The drive end of a recliner actuator rests on a cross rail of the chair. Please design the piece between gearbox and rail.

Heights count from the lead screw's axis, distances from the chair's pin. The rail's top is 40 mm below the axis. The gearbox is 50 mm wide, with a flat underside 25 mm below the axis that begins behind a 5 mm corner radius at 15 mm. On both sides it offers a hole for a 3.9 mm screw, 20.5 mm from the pin and 17 mm below the axis. On the side away from the motor, that hole lies in a notch 9 mm wide and 3.5 mm deep, open toward the pin. On the other side, the motor's casing hangs down to 11 mm below the axis.

You may use 100 mm of width and the rail from 10 to 50 mm. The load is the drive end's weight, about 15 N, plus knocks in handling; the 3,000 N of thrust doesn't pass here. Dry rooms; 60,000 a year.

The load is small, so what matters is a broad, stable sole that can't turn on its screws. I choose a moulded bar of PA6-GF30, 82 mm wide, 24.5 mm deep and 13 mm high. It rests against the gearbox through two narrow pads, which are easier to hold true than a full face.

Two 3 mm tabs rise beside the gearbox, each with a hole for one screw. They end 13.5 mm below the axis, which leaves 2.5 mm under the motor's casing. On the side away from the motor, a key fills the open notch. It slides in from the pin's side and stops the foot from rotating.

A solid bar of this height would sink and cool slowly. Four cells are therefore cored from the front, behind a 3.2 mm rear wall, and an 11 mm window goes right through near each end. Everything draws along the lead screw's direction except the two screw holes, which side pins form.

The model, in FreeCAD:

```python
"""Foot. The bar under the gearbox; its origin is on the screw's axis, in the middle of the gearbox's width, at the foot's rear face, 17 mm from the chair's pin. The motor is on the +x side."""

import math
import FreeCAD as App
import Part
from FreeCAD import Vector

DRAFT = 0.5
FIT = 0.1  # a side, where one moulding locates another
INSIDE_R = 0.8
AXIS_H = 40  # screw's axis over the sole of the foot
HALF_W = 25
BOTTOM_Z = -25
SEAT_SCREW_Y, SEAT_SCREW_Z = (20.5, 40.5), 17
FOOT_SCREW = (SEAT_SCREW_Y[0], -SEAT_SCREW_Z)
COVER_CLEAR_D = 4.3
SINK_D = 9
SINK_DEPTH = 3.5
RIB = 2
CLEVIS_W = 26
FOOT_X, FOOT_Y, FOOT_TOP_Z = (-39, 43), (17, 41.5), -27
FOOT_WALL, FOOT_WINDOW_W = 3.2, 11
TAB_TOP_Z, FOOT_TAB_T = -13.5, 3
FOOT_CELLS = 4
SIDES = (-1, 1)


def span(x0, x1, z0, z1, y, radius=0):
    """A rectangle between its edges, square to the lead screw at y."""
    if not radius:
        return Part.makePolygon([Vector(x0, y, z0), Vector(x1, y, z0), Vector(x1, y, z1), Vector(x0, y, z1), Vector(x0, y, z0)])
    centres = (
        (x1 - radius, z0 + radius, -90),
        (x1 - radius, z1 - radius, 0),
        (x0 + radius, z1 - radius, 90),
        (x0 + radius, z0 + radius, 180),
    )
    arcs = []
    for x, z, start in centres:
        angles = [math.radians(start + turn) for turn in (0, 45, 90)]
        arcs.append([Vector(x + radius * math.cos(a), y, z + radius * math.sin(a)) for a in angles])
    edges = []
    for i, arc in enumerate(arcs):
        edges.append(Part.LineSegment(arcs[i - 1][2], arc[0]).toShape())
        edges.append(Part.Arc(*arc).toShape())
    return Part.Wire(edges)


def extrude_drafted(x0, x1, z0, z1, y, amount, radius=0):
    """Extrudes a rectangle along y with mould draft: it narrows as it leaves its plane."""
    inset = abs(amount) * math.tan(math.radians(DRAFT))
    near = span(x0, x1, z0, z1, y, radius)
    far = span(x0 + inset, x1 - inset, z0 + inset, z1 - inset, y + amount, radius - inset if radius else 0)
    return Part.makeLoft([near, far], True, True)


def foot_notch(x, grow=0):
    """The foot screw's counterbore, open to the rear: it keys the foot."""
    y, z = FOOT_SCREW[0] - FOOT_Y[0], FOOT_SCREW[1]
    r = SINK_D / 2 + grow
    low, high = Vector(x, y, z - r), Vector(x, y, z + r)
    sides = Part.makePolygon([high, Vector(x, 0, z + r), Vector(x, 0, z - r), low])
    end = Part.Arc(low, Vector(x, y + r, z), high).toShape()
    return Part.Face(Part.Wire(sides.Edges + [end]))


depth, sole = FOOT_Y[1] - FOOT_Y[0], -AXIS_H
window = (sole + FOOT_WALL, FOOT_TOP_Z - FOOT_WALL)
cells = (FOOT_X[0] + FOOT_WALL + FOOT_WINDOW_W + RIB, FOOT_X[1] - FOOT_WALL - FOOT_WINDOW_W - RIB)
pitch = (cells[1] - cells[0] + RIB) / FOOT_CELLS
tab, screw = -HALF_W - FOOT_TAB_T, (FOOT_SCREW[0] - FOOT_Y[0], FOOT_SCREW[1])
through = 2 * (1 - tab)

foot = extrude_drafted(*FOOT_X, sole, FOOT_TOP_Z, 0, depth, 0.8)
tabs = []
for side in SIDES:
    x0, x1 = sorted((side * tab, -side * HALF_W))
    tabs.append(extrude_drafted(x0, x1, FOOT_TOP_Z - 3, TAB_TOP_Z, 0, depth, 0.8))
foot = foot.multiFuse(tabs).removeSplitter()

# the tabs' far corners are round
corner = Part.makeBox(through, 4, 4.2, Vector(tab - 1, depth - 3, TAB_TOP_Z - 3.2))
corner = corner.cut(Part.makeCylinder(3, through, Vector(tab - 1, depth - 3, TAB_TOP_Z - 3.2), Vector(1, 0, 0)))
foot = foot.cut(corner)

# two pads bear under the gearbox
pads = []
for side in SIDES:
    x = side * CLEVIS_W / 2
    pads.append(extrude_drafted(x - RIB / 2, x + RIB / 2, FOOT_TOP_Z - 1, BOTTOM_Z, 0, depth))

# key that fills the gearbox's notch
key = foot_notch(tab + 1, -FIT).extrude(Vector(FOOT_TAB_T - 1 + SINK_DEPTH, 0, 0))
foot = foot.multiFuse(pads + [key]).removeSplitter()

cores = [
    extrude_drafted(FOOT_X[0] + FOOT_WALL, cells[0] - RIB, *window, depth, -depth, INSIDE_R),
    extrude_drafted(cells[1] + RIB, FOOT_X[1] - FOOT_WALL, *window, depth, -depth, INSIDE_R),
]

# cored from the far side
for i in range(FOOT_CELLS):
    x = cells[0] + i * pitch
    cell = extrude_drafted(x, x + pitch - RIB, *window, depth, FOOT_WALL - depth, INSIDE_R + 0.4)
    floor_edges = [e for e in cell.Edges if abs(e.CenterOfMass.y - FOOT_WALL) < 0.01]
    cores.append(cell.makeFillet(INSIDE_R, floor_edges))
for core in cores:
    foot = foot.cut(core)

foot = foot.cut(Part.makeCylinder(COVER_CLEAR_D / 2, through, Vector(tab - 1, *screw), Vector(1, 0, 0)))

result = foot
Part.show(result)
```
